- Job: wall piece for the tightly curved sides of an upright oval cask, 488 mm high. Eight a cask, 1,200 a year.
- Datum: the upright axis of the side's curve, at mid-height.
- Outer face: 165.6 mm from the axis at mid-height, drawn in by 33 mm at both ends along one arc of 919 mm radius.
- Neighbours: five equal pieces fill 144° and press on each other edge to edge.
- Hoops: 24 mm wide at each end, and 19 mm wide between 125 and 144 mm from mid-height. Tension is estimated at up to 3.9 kN.
- Heads: one near each end, with a tongue 5.8 mm thick lying 226 to 231.8 mm from mid-height and reaching 124.8 mm from the axis. Each must be held up and down.
- Load on the top: 200 N, possibly on one piece.
- Heated rooms, 30 to 65% humidity.

Hoop tension has to close the joints, so both edges are planes through the datum axis, 28.8° apart. The stave is then 82 mm wide at the middle and 66 mm at the ends, and each edge bears on its neighbour over its full thickness.

I use quartered oak, steam bent to the 919 mm arc and then routed. Bending keeps the grain running the whole length; sawn to this curve, it would run out at 15° at the ends. The blank is about 26 mm thick: the wall and the curve across it take 22.6 mm, and the rest is for shrinkage after steaming and for routing both faces. The radius is 35 times that, an easy bend.

A groove 6 mm wide and 6 mm deep near each end takes the head's tongue with 0.2 mm to spare and leaves about 12 mm of wood behind it. Beyond the groove the inner face is bevelled to a rim 8 mm thick.

CAD program (OpenSCAD, mm):

```openscad
// Side stave.

$fn = 96;

WIDTH = 450;
DEPTH = 350;
HEIGHT = 488;
DRAW_IN = 33;
FLAT_ANGLE = 18;
RIM = 8;
RECESS = 12;
SIDE_STAVES = 5;
WALL = 18;
CROZE = 6;
ARC_STEPS = 64;

// Radii of the flat and the tight arcs of a four-centre oval, and their centres' y and x.
function oval_arcs(length, width, angle) =
    let (
        s = sin(angle),
        c = cos(angle),
        between = (length - width) / 2 / (s + c - 1),
        tight = length / 2 - between * s
    )
    [tight + between, tight, between * c, between * s];

// How far inside the bilge the wall lies at height z, at a depth under its face.
function sag(z, depth = 0) = BOW_R - sqrt(pow(BOW_R - depth, 2) - pow(z, 2));

// Points of the bowed wall from height z0 to z1, at a depth under its face.
function bow(z0, z1, depth = 0) = [
    for (i = [0 : ARC_STEPS])
        let (z = z0 + (z1 - z0) * i / ARC_STEPS)
        [sag(z, depth), z]
];

END = HEIGHT / 2;
BOW_R = (pow(END, 2) + pow(DRAW_IN, 2)) / (2 * DRAW_IN);
TIGHT_R = oval_arcs(WIDTH, DEPTH, FLAT_ANGLE)[1];
SIDE_HALF = (90 - FLAT_ANGLE) / SIDE_STAVES;
CROZE_Z = END - RECESS;
LEDGE_Z = CROZE_Z - CROZE;
CROZE_INSET = sag(LEDGE_Z, WALL) - CROZE;

// Section of the stave, x measured inwards from the bilge.
module stave_profile() {
    polygon(concat(
        bow(-END, END),
        [
            [DRAW_IN + RIM, END],
            [CROZE_INSET + CROZE, CROZE_Z],
            [CROZE_INSET, CROZE_Z],
            [CROZE_INSET, LEDGE_Z]
        ],
        bow(LEDGE_Z, -LEDGE_Z, WALL),
        [
            [CROZE_INSET, -LEDGE_Z],
            [CROZE_INSET, -CROZE_Z],
            [CROZE_INSET + CROZE, -CROZE_Z],
            [DRAW_IN + RIM, -END]
        ]
    ));
}

rotate([0, 0, -90 - SIDE_HALF])
    rotate_extrude(angle = 2 * SIDE_HALF, $fn = 360)
        translate([TIGHT_R, 0])
            mirror([1, 0])
                stave_profile();
```
